Design the lower half of a folding two-blade propeller's centre. It locks by hand onto an anticlockwise motor. Heights are from the motor bell's top, on the shaft axis, in mm.

- Seat on the bell: top at 3.4, bore Ø8.3. Three gaps 120° apart reach 6.4 and are 2.0 wide. The ledges' underside is at 2.2. To lock, the hub goes down 0.55 and turns 45°.
- Spring: Ø5.4, pushes up at height 6.0 with about 5.3 N.
- Shaft: Ø3, up to 9.0, centres the hub.
- Blades: eyes 8 wide, 2.8 thick, bore Ø4.5, pivoting 9.3 each side of the shaft.
- A cover plate rests at 10.3. Rivets of Ø2 with a grip of 6 run from 5.5 upward.

At 9,500 rpm each blade pulls outward with about 190 N. Drive is 0.12 N m and lift 7.6 N. Quantity: 100,000 a year, two per aircraft.

The blades' outward pull is the main load, so each pivot is held at both ends, by this hub below and the plate above. Bosses about 4.4 mm across carry the eyes, with the rivet inside. Half the pull on a boss root is 95 N / 11.9 mm² = 8 MPa in shear. The pull acts midway between hub and plate, and bends the boss there at 95 N × 1.55 mm / 7.7 mm³ = 19 MPa. The bosses are 3.1 mm high for 2.8 mm eyes, so the blades stay free to swing.

PA6-GF30 is stiff enough for a base only 1.7 mm thick, and the hub moulds in one piece.

A barrel 7.95 mm across drops into the seat. It is bored 5.8 mm for the spring, and above that a 3.1 mm hole centres it on the shaft. Three lugs, 1.8 mm wide and reaching 6.2 mm, fit the gaps. Each takes 7.7 N of drive, which bends its root at about 12 MPa. Lift and spring press it up against its ledge with 4.3 N and add about 9 MPa, so the root sees 21 MPa.

The lugs lie under the base, where the mould couldn't reach their tops. An opening above each lets the steel through, so no slide is needed. The round barrel widens upward by 0.05 mm there, which would hold that steel fast. So above each lug it has a flat that leans back: 3.85 mm from the axis at the lug, 3.80 mm at the base's top. That leaves 0.9 mm of wall round the spring.

Two of the openings cut into the arms that hold the bosses. Beside them a section of 5.0 × 1.7 mm is left, with its middle 1.5 mm off the line of pull. There 95 N gives 11 MPa of tension and 20 MPa of bending, about 31 MPa in all, a third of what moist PA6-GF30 bears. Glass-filled nylon cracks from sharp corners, so the openings' corners have a radius of 0.3 mm. Even so, the stress right at the corner is about twice that sum, some 60 MPa at full speed.

CAD program (FreeCAD, mm):

```python
"""Anticlockwise hub. The motor bell's top, from which the brief counts heights, is at z = 17.5 (CAP_TOP)."""

import math
import FreeCAD as App
import Part
from FreeCAD import Vector

CAP_TOP = 17.5
SHAFT_D = 3
SEAT_H = 3.4
LUG_T = 1.4
LEDGE_T = 1.2
LUGS = {1: (6.2, 1.8), -1: (5.6, 2.4)}  # reach and width, by the way they spin: a propeller's lugs are too long or too wide for the other hand's seat
HUB_Z, HUB_T, HUB_W, HUB_BARREL, HUB_BORE, BLADE_PIVOT, EYE_T, EYE_PLAY, BOSS_D = 23, 1.7, 8, 8, 5.8, 9.3, 2.8, 0.15, 4.4
BLADE_Z = HUB_Z + HUB_T + EYE_PLAY + EYE_T / 2
PLATE_Z = BLADE_Z + EYE_T / 2 + EYE_PLAY
PROP_SPRING = dict(wire=0.5, outer=5.4, active_coils=3.5, free_length=10, fitted_length=6)
SIDES = (1, -1)
UP = Vector(0, 0, 1)


def tan(angle):
    return math.tan(math.radians(angle))


def post(at, d, root, tip, draft=1.0):
    """An upright pin, d across at its tip and thicker toward its root."""
    length = abs(root - tip)
    return Part.makeCone(d / 2 + length * tan(draft), d / 2, length, Vector(*at, root), Vector(0, 0, tip - root))


def slot(centers, width, z):
    """A slot's outline along x, from the distance between its ends' centres."""
    x, r = centers / 2, width / 2
    return Part.Wire([
        Part.makeLine(Vector(-x, -r, z), Vector(x, -r, z)),
        Part.Arc(Vector(x, -r, z), Vector(x + r, 0, z), Vector(x, r, z)).toShape(),
        Part.makeLine(Vector(x, r, z), Vector(-x, r, z)),
        Part.Arc(Vector(-x, r, z), Vector(-x - r, 0, z), Vector(-x, -r, z)).toShape(),
    ])


def rounded_rectangle(center, length, width, radius):
    x, y = length / 2 - radius, width / 2 - radius
    corners = [(x, y), (-x, y), (-x, -y), (x, -y)]
    edges = []
    for i, (cx, cy) in enumerate(corners):
        nx, ny = corners[(i + 1) % 4]
        start, middle, end = (
            Vector(radius * math.cos(math.radians(a)), radius * math.sin(math.radians(a)), 0)
            for a in (90 * i, 90 * i + 45, 90 * i + 90)
        )
        corner = center + Vector(cx, cy, 0)
        edges.append(Part.Arc(corner + start, corner + middle, corner + end).toShape())
        edges.append(Part.makeLine(corner + end, center + Vector(nx, ny, 0) + end))
    return Part.Wire(edges)


SEAT_TOP = CAP_TOP + SEAT_H
LUG_Z = SEAT_TOP - LEDGE_T - LUG_T
LUG_ANGLES = (90, 210, 330)  # in the hub's frame, whose x runs through both blade pivots
SPRING_SEAT_Z = CAP_TOP + PROP_SPRING["fitted_length"]


def propeller_hub(reach, width):
    hub = Part.Face(slot(2 * BLADE_PIVOT, HUB_W, HUB_Z)).extrude(UP * HUB_T)
    hub = hub.fuse(Part.makeCylinder(HUB_W / 2 + 1.6, HUB_T, Vector(0, 0, HUB_Z))).removeSplitter()
    posts = [post((0, 0), HUB_BARREL - 0.05, HUB_Z + HUB_T, LUG_Z, 0.6), post((0, 0), 6.2, HUB_Z + HUB_T, PLATE_Z)]
    posts += [post((side * BLADE_PIVOT, 0), BOSS_D - 0.1, HUB_Z + HUB_T, PLATE_Z) for side in SIDES]
    hub = hub.multiFuse(posts).removeSplitter()

    # the steel that forms the lugs' tops draws up through these openings, and leaves a leaning flat on the barrel
    opening_x = (reach + HUB_BARREL / 2) / 2 + 0.1
    opening_l, opening_w = reach - HUB_BARREL / 2 + 0.5, width + 0.5
    opening_h = HUB_Z + HUB_T - LUG_Z - LUG_T
    growth = opening_h * tan(0.6)
    opening = Part.makeLoft([
        rounded_rectangle(Vector(opening_x, 0, LUG_Z + LUG_T), opening_l, opening_w, 0.3),
        rounded_rectangle(Vector(opening_x, 0, HUB_Z + HUB_T), opening_l + 2 * growth, opening_w + 2 * growth, 0.3 + growth),
    ], True, True)
    for angle in LUG_ANGLES:
        hub = hub.cut(opening.rotated(Vector(0, 0, 0), UP, angle))

    lug = Part.makeBox(reach - 3, width, LUG_T, Vector(3, -width / 2, LUG_Z))
    hub = hub.multiFuse([lug.rotated(Vector(0, 0, 0), UP, angle) for angle in LUG_ANGLES]).removeSplitter()

    hub = hub.cut(post((0, 0), HUB_BORE, LUG_Z - 1, SPRING_SEAT_Z, 0.6))
    hub = hub.cut(Part.makeCylinder((SHAFT_D + 0.1) / 2, 9, Vector(0, 0, HUB_Z)))
    for side in SIDES:
        hub = hub.cut(Part.makeCylinder(2.05 / 2, 9, Vector(side * BLADE_PIVOT, 0, HUB_Z)))
    return hub.removeSplitter()


result = propeller_hub(*LUGS[1])
Part.show(result)
```
